Design the piece that joins a PTFE bellows to the steel shaft that pulls on it, in an air-driven pump built 600 times a year with two of these pieces each. Taking the outer face of the bellows' bottom as datum, that bottom is a flange 104 mm across and 6 mm thick, backed by steel half rings of 110 mm outside diameter with six M4 threads on a 94 mm circle, whose screw heads and washers stand 3.1 mm high; the 16 mm shaft has a 22 mm head that reaches 3 mm outward from the datum, and a circlip groove that starts at 9 mm. The piece moves in dry air inside a 114 mm bore, carries 3.4 kN between half rings and shaft head, warms with liquid of up to 100 °C, and must act as the end stop by meeting a flat wall, with a 26 mm hole round the shaft, when that wall is 9 mm from the datum.

This plate has to grip soft PTFE without crushing it, pull on a shaft and stop the stroke. It is turned from 6061-T6, which is light for a part that reverses at every stroke.

- **Rim:** a 2.4 mm rim reaches 6 mm down to the half rings, so the screws clamp metal on metal and the flange keeps its thickness.
- **Recess:** its 105.2 mm bore leaves 1.2 mm on diameter. The flange grows about 1 mm from 20 to 100 °C.
- **Shaft seat:** a 23 mm counterbore, 3 mm deep, takes the shaft's head. The 6 mm of metal behind it passes the pull into the disc.
- **Hub:** it ends 9 mm from the datum, where it meets both the circlip and the wall. At 36 mm across it lands outside the wall's 26 mm hole. It stands 4 mm above the 5 mm disc, which keeps the screw heads 0.9 mm off the wall.

The model, in OpenSCAD:

```openscad
// Shaft plate. Its rim meets the half rings so that the PTFE flange isn't crushed.

$fn = 96;
eps = 0.01;

FLANGE_AT = 135;
STROKE = 20;
HEAD_W = 34;
HEAD_SPIGOT_H = 5.5;
FACE_AT = HEAD_W / 2 + HEAD_SPIGOT_H;
COLLAR_L = 11;
FOLD_WALL = 1.5;
FOLDS = 11;
OUTER_GAP = 1.4;
INNER_GAP = 2;
FOLD_PITCH = 2 * FOLD_WALL + OUTER_GAP + INNER_GAP;
CRESTS = [for (k = [0 : FOLDS - 1]) COLLAR_L + INNER_GAP / 2 + k * FOLD_PITCH];
FLOOR_Z = CRESTS[FOLDS - 1] + INNER_GAP / 2;
NECK_Z = FLOOR_Z + FOLD_WALL;
NECK_W = 6.5;
BOTTOM_T = 6;
BELLOWS_L = NECK_Z + NECK_W + BOTTOM_T;
BOLT_CIRCLE = 94;
DISC_D = 110;
DISC_T = 5;
RECESS_D = 105.2;
HUB_D = 36;
HUB_BORE = 16.1;
HUB_SEAT_D = 23;
DISC_AT = FACE_AT + BELLOWS_L;
SPIGOT_H = 2.5;
HUB_AT = FLANGE_AT - SPIGOT_H - STROKE / 2;
HUB_H = HUB_AT - DISC_AT;
SHAFT_HEAD_T = 3;
CLEARANCE = 4.5; // M4
BOLT_PLACES = [for (a = [30 : 60 : 330]) BOLT_CIRCLE / 2 * [cos(a), sin(a)]];
DISC_OUTSIDE = [[HUB_D - 1, HUB_H], [HUB_D, HUB_H - 0.5], [HUB_D, DISC_T], [DISC_D - 1, DISC_T], [DISC_D, DISC_T - 0.5],
                [DISC_D, -BOTTOM_T]];
HUB_INSIDE = [[HUB_BORE + 1, SHAFT_HEAD_T], [HUB_BORE, SHAFT_HEAD_T + 0.5], [HUB_BORE, HUB_H]];

// Revolves a closed outline of (diameter, z) about z.
module turned(outline) {
    rotate_extrude($fn = 192)
        polygon([for (p = outline) [p[0] / 2, p[1]]]);
}

// Round holes from z0 to z1, open at both ends.
module holes(d, z0, z1, at = [[0, 0]]) {
    for (p = at)
        translate([p[0], p[1], z0 - eps])
            cylinder(d = d, h = z1 - z0 + 2 * eps);
}

module plate() {
    difference() {
        turned(concat(
            DISC_OUTSIDE,
            [[RECESS_D, -BOTTOM_T], [RECESS_D, 0], [HUB_SEAT_D, 0], [HUB_SEAT_D, SHAFT_HEAD_T]],
            HUB_INSIDE
        ));
        holes(CLEARANCE, 0, DISC_T, BOLT_PLACES);
    }
}

plate();
```
